Under a toy robot a round turret with two driven wheels turns endlessly. This part closes it from below. Origin: turret's axis at axle level; x along the axle, heights downward.
- Upper half: 40.4 mm across, meets this part at 0. Two 5 mm bosses at y = ±11.5 reach down to 1.0, for 2.6 x 10 pan-head screws from below.
- Axle: 3 mm, turning, carried on both sides just inside the wheels.
- Wheels: 20 mm diameter, about 20.6 with stretched tyres, between x = 9.4 and 14.4 on each side.
- A gear on the axle, 6.5 mm in radius, at x = 3.1 to 5.8 with its teeth. Its 6 mm hub runs on to 7.6, and bears on the axle's support there.
- A fixed ring of 42.8 mm bore surrounds the turret.
- The floor is at 10. Keep at least 1.5 mm clear of it.
- The floor's push goes into the upper half; this part holds the axle when the toy is lifted.
- Dust and knocks. 200,000 a year.

The height is tight. The gear reaches 6.5 mm down and the underside may come to 8.5 at most. I put the underside at 8.0, 2 mm off the floor, and make the bottom 1.2 mm thick. That leaves 0.3 mm under the gear; a bottom of 1.6 mm would rub on it.

The part is a shallow nylon moulding, tough enough for knocks and a fair bearing for steel. It is 40.4 mm across like the upper half, so a 1.2 mm gap remains to the ring, and its lower edge is bevelled.

Two ribs, about 1.4 mm thick, stand just inside the wheels with half of a 3.2 mm bore each. Splitting the bearings at axle level lets the finished axle, with gear and wheels on, be laid in.

The wheels pass through slots 5.5 × 18 mm. Two tubes of 8 mm take the screws: their sockets fit over the bosses and line up the halves, and the heads lie in wells above the underside.

CAD program (CadQuery, mm):

```python
"""Turret cover. The origin is on the floor under the turret's axis, with z up: the axle's level, the brief's 0, is at z = 10."""

import math
import cadquery as cq

WALL = 1.6
RIB_DRAFT = math.tan(math.radians(0.6))  # draft of ribs, bosses and bores
BOSS_D, WELL_D, WELL_OUTER_D, SCREW_HOLE_D = 5, 5.4, 8, 2.8
SPIGOT = 1  # each boss enters its well's socket this far, and locates the halves
GUARD_D, GUARD_Z, TURRET_GAP = 46, 2, 1.2
WHEEL_D, WHEEL_WIDTH, WHEEL_X = 20, 5, 9.4
AXLE_Z = WHEEL_D / 2
JOURNAL_D = 3
TURRET_PLAY = 0.2
TURRET_D = GUARD_D - 2 * WALL - 2 * TURRET_GAP
TURRET_BOTTOM = GUARD_Z
TURRET_FLOOR = 1.2
TURRET_SCREW_Y = 11.5
BEARING_X = WHEEL_X - 0.1 - WALL  # inner faces of the ribs that carry the drive axle


def turned(points, plane="XZ"):
    """A body of revolution about the plane's y axis, from (radius, height) points."""
    return cq.Workplane(plane).polyline(points).close().revolve(360, (0, 0, 0), (0, 1, 0))


def well_tube(plane):
    return turned([(0, -1), (WELL_OUTER_D / 2, -1), (WELL_OUTER_D / 2 + 50 * RIB_DRAFT, 49), (0, 49)], plane)


def screw_well(plane):
    """From the parting outward: socket for the boss, screw hole, well for the head."""
    socket, hole, well, seat = BOSS_D / 2 + 0.1, SCREW_HOLE_D / 2, WELL_D / 2, SPIGOT + WALL
    return turned([(0, -1), (socket + 0.3, -1), (socket + 0.3, 0), (socket, 0.3), (socket, SPIGOT), (hole, SPIGOT), (hole, seat), (well, seat),
                   (well + 50 * RIB_DRAFT, seat + 50), (0, seat + 50)], plane)


def axle_ribs():
    """From just above the axle's level down through the floor."""
    width, length, height = WALL - 0.2, 11, 13
    spread = 2 * height * RIB_DRAFT
    rib = (
        cq.Workplane("XY", origin=(BEARING_X + WALL / 2, 0, AXLE_Z + 1))
        .rect(width, length)
        .workplane(offset=-height)
        .rect(width + spread, length + spread)
        .loft(ruled=True)
    )
    return rib, rib.mirror("YZ")


def axle_bore():
    return cq.Workplane("YZ", origin=(0, 0, AXLE_Z)).circle((JOURNAL_D + TURRET_PLAY) / 2).extrude(WHEEL_X, both=True)


r, floor = TURRET_D / 2, TURRET_BOTTOM + TURRET_FLOOR
# local y points down from the parting
places = [cq.Plane(origin=(0, way * TURRET_SCREW_Y, AXLE_Z), xDir=(1, 0, 0), normal=(0, 1, 0)) for way in (-1, 1)]

room = turned([(0, floor), (r - WALL - 0.7, floor), (r - WALL - 0.1, floor + 0.6), (r - WALL, AXLE_Z), (0, AXLE_Z)])
for solid in [*axle_ribs(), *map(well_tube, places)]:
    room = room.cut(solid)

wheel_slots = (
    cq.Workplane("XY")
    .pushPoints([(side * (WHEEL_X + (WHEEL_WIDTH + 0.5) / 2), 0) for side in (-1, 1)])
    .rect(WHEEL_WIDTH + 0.5, 18)
    .extrude(floor + 0.1)
)

cover = turned([(0, TURRET_BOTTOM), (r - 1.4, TURRET_BOTTOM), (r - 0.2, TURRET_BOTTOM + 1.2), (r, AXLE_Z), (0, AXLE_Z)])
cover = cover.cut(room)
cover = cover.cut(wheel_slots)  # the wheels' slots
for tool in [axle_bore(), *map(screw_well, places)]:
    cover = cover.cut(tool)

result = cover
```
